Each of the two 38 kg batteries in a small vehicle needs a seat that stops it from sliding on a flat steel floor. The battery's base is 176 x 410 with upright sides, and it is lowered in from above. From the middle of the battery, a tie rod of 8 mm stands 110 to one side and the body's wall 128 to the other. On the rod's side the floor also carries the steering's bearing housing, whose round flange of 114 has its middle 155 to the side and 220 along the battery's length. A clamp holds the battery down, so the seat takes only the push of an emergency stop at 3.4 m/s², about 130 N. The space is dry, with some battery gas. At two per vehicle, 300 are needed a year.

130 N is little, so thin sheet is enough: DC01 of 1.9 mm, laser cut and folded up on four sides. A pressed tray would need a tool that 300 a year hardly repay.

The battery must stand on the flat floor and not on the folds. I make the flat exactly 176 x 410 and put the bends, with their 2 mm inside radius, outside it. The walls then stand 2 mm off the battery all round, which also helps when 38 kg comes down on a hoist. Outside, the tray is 184 x 418, so it clears the tie rod by 14 mm, and its corner clears the housing's flange by 7.

The walls are 25 high. The floor has an opening of 116 x 350, which leaves a rim 30 wide under the battery's edges. The tray is welded to the steel floor with a few short beads along the edge of this opening, no higher than the sheet, so that the battery still stands flat.

CAD program (CadQuery, mm):

```python
"""Battery tray."""

import cadquery as cq

GA14 = 1.9  # sheet
BEND_R = 2  # inside radius of a fold
BATTERY = (176, 410, 220)
UPRIGHT = (True, True, False)


def channel(w, length, t, high):
    """A folded sheet along y: a floor with a wall at each side."""
    inside = (
        cq.Workplane("XY", origin=(0, 0, t))
        .box(w - 2 * t, length, high, centered=UPRIGHT)
        .edges("|Y and <Z")
        .fillet(BEND_R)
    )
    return (
        cq.Workplane("XY")
        .box(w, length, high, centered=UPRIGHT)
        .edges("|Y and <Z")
        .fillet(BEND_R + t)
        .cut(inside)
    )


def tray(w, length, t, high):
    """A floor with four walls folded up; the corners close to 0.25."""
    edge = BEND_R + t
    walls = cq.Workplane("XY", origin=(0, 0, edge))
    side_walls = walls.rarray(w - t, 1, 2, 1).box(t, length, high - edge, centered=UPRIGHT)
    end_walls = walls.rarray(1, length - t, 1, 2).box(
        w - 2 * (t + 0.25), t, high - edge, centered=UPRIGHT
    )
    return (
        channel(w, length - 2 * edge, t, high)
        .union(channel(length, w - 2 * edge, t, high).rotate((0, 0, 0), (0, 0, 1), 90))
        .union(side_walls)
        .union(end_walls)
    )


room = 2 * (BEND_R + GA14)
window = (
    cq.Workplane("XY")
    .box(BATTERY[0] - 60, BATTERY[1] - 60, GA14, centered=UPRIGHT)
    .edges("|Z")
    .fillet(15)
)
pan = tray(BATTERY[0] + room, BATTERY[1] + room, GA14, 25).cut(window)

result = pan
```
